This is the top plate of a tracked carrier, 20 a year. It closes the frame boxes and carries two arm pedestals, valves and controls. Datum: centre line, and the bulkhead at the front; x right, y rearward. A tank wall ends it at y 3,408. Hood sides stand at x ±1,088 at the front.

Valve banks sit at (-890, 1,118) and (900, 518), each on four M12 screws at ±50, ±155. A control box at (0, 3,068) has four M8 at ±350, ±150. Hoses pass at (±560, 458) through 130 mm trims. Kingpins at (40, 858) and (-780, 1,808) must be driven out from below. Six rib tabs, 100 × 20, come up at (-75, 1,158) and (155, 1,158) lengthwise, and at x -805 and -615, y 2,033 and 2,183 crosswise. The left pedestal reaches x -905. Each pedestal brings up to 154 kN m.

I want one plate, because it is the upper flange of every box below it, and a joint would lie in the path of the pedestals' moments. It is 15 mm S355, about 780 kg. That thickness also gives an M12 screw more than eight turns, so valves and control box are bolted into tapped holes with no nuts beneath a closed frame.

The front part is 2,176 mm wide, to fit between the hood sides and carry the valve banks. Behind them it steps in to 1,820 mm, which just takes the left pedestal.

Laser cutting makes outline, openings and slots in one setting, so pedestals and ribs locate from the same datum. The slots have 0.2 mm all round the tabs for welding from above. A 40 mm hole under each kingpin lets a drift through. Only the twelve screw holes need drilling and tapping afterwards.

The part in CadQuery (millimetres):

```python
"""Deck. x = 0 is the centre line and z = 0 the underside. The bulkhead's rear face, the brief's datum, lies at y = 1492 here: take 1492 off each y to get the brief's."""

import cadquery as cq

SIDES = (-1, 1)
SEAM = 0.2  # root gap round a piece that is welded into a hole
BODY = 1100
SKIN_T = 12
BULKHEAD_Y = 1480
DECK_T = 15
DECK_STEP = 2850
REAR_W = 910
TAIL_Y = 4900
MAIN_X = 700
MAIN_T = 20
BEAM = 200
BEAMS_Y = (2650, 3600)
TRAVEL_PORT = (560, 1950)
DECK_TRIM = ((130, 130), 64)  # opening and its corner radius
BANKS = {-1: (-890, 2610), 1: (900, 2010)}
BANK_FEET = [(x, y) for x in (-50, 50) for y in (-155, 155)]
BOX_AT = (0, 4560)
BOX_FEET = [(x, y) for x in (-350, 350) for y in (-150, 150)]
ARMS = {"left": (-780, 3300), "right": (40, 2350)}  # kingpin
EAR_T = 15
COLUMN = (250, 200)
COLUMN_WALL = 20
COLUMN_RIB, COLUMN_TAB = BEAM - 2 * EAR_T, 100  # length of the ribs under the columns, and of their tabs


def column_ribs():
    """Middle of each: under the side walls of the right column, and along the webs where the left one overhangs a main plate."""
    x, _ = ARMS["right"]
    under = [(x + s * (COLUMN[0] - COLUMN_WALL) / 2, BEAMS_Y[0]) for s in SIDES]
    return under, [(-MAIN_X - MAIN_T / 2 + s * (MAIN_T + COLUMN_RIB) / 2, BEAMS_Y[1] + t * (COLUMN_RIB - COLUMN_WALL) / 2) for s in SIDES for t in SIDES]


right = [(BODY - SKIN_T, BULKHEAD_Y + SKIN_T), (BODY - SKIN_T, DECK_STEP), (REAR_W, DECK_STEP + 120), (REAR_W, TAIL_Y)]
part = cq.Workplane("XY").polyline(right + [(-x, y) for x, y in right[::-1]]).close().extrude(DECK_T)

for at, feet, d in (*((at, BANK_FEET, 12) for at in BANKS.values()), (BOX_AT, BOX_FEET, 8)):
    part = part.pushPoints([(at[0] + x, at[1] + y) for x, y in feet]).circle(d / 2).cutBlind(DECK_T)

size, r = DECK_TRIM
ports = (
    cq.Workplane("XY")
    .pushPoints([(s * TRAVEL_PORT[0], TRAVEL_PORT[1]) for s in SIDES])
    .rect(*size)
    .extrude(DECK_T)
    .edges("|Z")
    .fillet(r)
)
part = part.cut(ports)

# to drive the kingpin out
part = part.pushPoints(list(ARMS.values())).circle(20).cutBlind(DECK_T)

under, along = column_ribs()
tab, wall = COLUMN_TAB + 2 * SEAM, COLUMN_WALL + 2 * SEAM
part = part.pushPoints(under).rect(wall, tab).cutBlind(DECK_T)
part = part.pushPoints(along).rect(tab, wall).cutBlind(DECK_T)

result = part
```
